- Job: hold an emergency stop switch, facing up, on the upright front plate of a robot chassis.
- Datum: middle of the plate's top edge, on its front face.
- Switch: M16 × 1 body reaching 34 mm below its panel; red head 30 mm across, its top 27 mm above the panel.
- The head must stay below the datum, so that a load cannot press it.
- The switch's 3.5 mm lead leaves from below. It comes over the plate through a slot 6 mm wide and 6.5 mm deep in the top edge.
- The plate has M4 threads 22 mm to each side, 5 mm down.
- Screw heads stand on the plate 36.4 mm down: one in the middle, 10.5 mm across and 3.3 mm high, and one 34 mm to each side, 13 mm across.
- The tyres reach 84 mm in front of the plate and should strike first.
- A hard slap: 100 N. Sand must fall out.
- 100 a year.

A hollow shroud with a hidden lead channel, wanted 100 times a year, suits printed PA12: no mould, no supports to clear out, and tough enough for a slap.

The panel lies 28 mm below the datum, which puts the button's top 1 mm under the plate's edge. The switch stands 30 mm out. Its head then clears the 12.5 mm deep back by 2.5 mm, and the pod ends at 47 mm, well behind the tyres.

The lead drops through a channel 12 mm wide and 10.5 mm deep in the back, loops under the switch and turns up into it. The 48 mm shroud covers that loop. It is open below, so sand falls out, and open towards the plate, which clears the middle screw head.

The shroud's walls are 3 mm. Two 4 mm lugs take the M4 screws. A 100 N slap at 30 mm tips the pod about its lower edge, 71 mm below the screws: 21 N of pull on each.

The model, in build123d:

```python
"""Stop pod. The origin is on the plate's front face, 230 mm below the datum; y points up, z forward out of the plate."""

from build123d import *

NOTCH_Z = 230
STOP_Z = 202
STOP_OUT = 30
POD_R, POD_WALL, POD_LOW = 17, 3, 154
POD_BACK, POD_CHANNEL = 12.5, (12, 10.5)  # the lead's channel: width, depth
POD_SCREW, POD_LUG_X, POD_LUG_T = (22, 225), 27, 4
PANEL_HOLE = 16.2  # for the switch's M16 body
CLEAR = {3: 3.4, 4: 4.5, 5: 5.5, 6: 6.6}


def outline(corners, plane=Plane.XY):
    """A sketch through corners; a third number rounds that corner or, if negative, chamfers it."""
    with BuildSketch(plane) as sketch:
        Polygon(*[c[:2] for c in corners], align=None)
        for x, y, size in (c for c in corners if len(c) == 3):
            corner = sketch.vertices().sort_by_distance((x, y, 0))[0]
            fillet(corner, size) if size > 0 else chamfer(corner, -size)
    return sketch.sketch


def both_sides(half):
    """The corners of the right half, and their mirror image."""
    return [*half, *[(-x, *rest) for x, *rest in reversed(half)]]


top = Plane.XZ.offset(-STOP_Z)  # its z points down
with BuildPart() as pod:  # a shroud round the switch and its lead, open below
    extrude(outline(both_sides([(POD_R, STOP_Z), (POD_LUG_X, POD_SCREW[1] - 6, 6), (POD_LUG_X, NOTCH_Z, 4)])), amount=POD_LUG_T)
    extrude(outline(both_sides([(POD_R, STOP_Z), (POD_R, NOTCH_Z, 2)])), amount=POD_BACK)
    for inset, mode in ((0, Mode.ADD), (POD_WALL, Mode.SUBTRACT)):
        with BuildSketch(top.offset(inset)):
            Rectangle(2 * (POD_R - inset), STOP_OUT, align=(Align.CENTER, Align.MIN))
            with Locations((0, STOP_OUT)):
                Circle(POD_R - inset)
        extrude(amount=STOP_Z - POD_LOW, mode=mode)
    with Locations((0, NOTCH_Z - POD_WALL / 2, 0)):
        Box(POD_CHANNEL[0], NOTCH_Z - POD_LOW, POD_CHANNEL[1], align=(Align.CENTER, Align.MAX, Align.MIN), mode=Mode.SUBTRACT)
    with Locations(Plane((0, STOP_Z, STOP_OUT), z_dir=(0, 1, 0))):
        Hole(PANEL_HOLE / 2, POD_WALL)
    with Locations(*both_sides([POD_SCREW])):
        Hole(CLEAR[4] / 2)

result = pod.part
```
